Acid and rinse water must stay apart in the polypropylene sump of our wet bench. Design the upright partition between them, with its left face 492 from the cabinet's left. Other sizes are in mm behind the cabinet's front and above the room's floor.

- It joins the front wall at 10 and the bulkhead at 1100. The sump's upper face is 144 high at the front and 125 at the bulkhead.
- Two tank rails, 20 thick, cross it at 410 and 790. Below 240 they are notched for it; above that they run through.
- A pump shelf meets its left face from 895 to 1100, top at 335, loaded with 120 N and also held by two walls.
- Tank floors lie at 465, from 398 to 802. Right beside the partition a rinser drops 49 L of water in 8 s.

With its drain blocked, leaked acid stands up to 235 high. One per bench, 12 a year.

Two liquids have to be held back: standing acid up to 235 mm, and a burst of rinse water that splashes much higher.

- **Plate:** 10 mm polypropylene, which resists the acid and welds to sump, walls and shelf. It is laser-cut, as the outline has steps and slots but the plate is flat.
- **Lower edge:** follows the sump's fall, so the weld along it has no gap to fill.
- **General height:** up to 335, level with the pump shelf, whose edge it carries.
- **Raised part:** from 320 to 880 behind the front it rises to 464.5, half a millimetre under the tank floors. It reaches 78 beyond them at each end, to hold back the splash of a dump.
- **Rail slots:** two, 20.4 wide, open at the top and ending at 240. Rails and baffle slide into each other, and below the slots the plate is unbroken, above the highest level of leaked acid.

CAD program (OpenSCAD, mm):

```openscad
// Sump baffle, drawn lying on its right face: x = 0 is the cabinet's front, with places behind it negative, and y is the height above the room's floor.

$fn = 96;

WALL = 10;
SEAT_GAP = 0.5;
FRONT = -WALL;
FRAME_Z = 110;
PARTITION_X = -1100;
SUMP_FALL = 1;  // degrees
SUMP_Z = FRAME_Z + 5;  // underside at the bulkhead
BAFFLE_TOP = 335;
LAP_Z = 240;
SPLASH_X = [-880, -320];  // here the baffle rises to the tanks' floors, and keeps a dump out of the acid sump
LINE_X = -600;
TANK_Z = 480;
TANK_FLOOR = 15;
TANK_RAIL_X = 190;
TANK_RAIL_T = 20;
LAP_PLAY = 0.2;
FRONT_RAIL_X = LINE_X + TANK_RAIL_X;
REAR_RAIL_X = LINE_X - TANK_RAIL_X;

// A rectangle between limits.
module rect(u0, u1, v0, v1) {
    translate([u0, v0])
        square([u1 - u0, v1 - v0]);
}

// Height of the sump floor's upper face.
function sump_top(x) = SUMP_Z + WALL / cos(SUMP_FALL) + (x - PARTITION_X) * tan(SUMP_FALL);

linear_extrude(height = WALL)
    difference() {
        union() {
            polygon([
                [PARTITION_X, sump_top(PARTITION_X)],
                [FRONT, sump_top(FRONT)],
                [FRONT, BAFFLE_TOP],
                [PARTITION_X, BAFFLE_TOP]
            ]);
            rect(SPLASH_X[0], SPLASH_X[1], LAP_Z, TANK_Z - TANK_FLOOR - SEAT_GAP);
        }
        for (x = [REAR_RAIL_X, FRONT_RAIL_X])
            rect(x - TANK_RAIL_T / 2 - LAP_PLAY, x + TANK_RAIL_T / 2 + LAP_PLAY, LAP_Z, TANK_Z);
    }
```
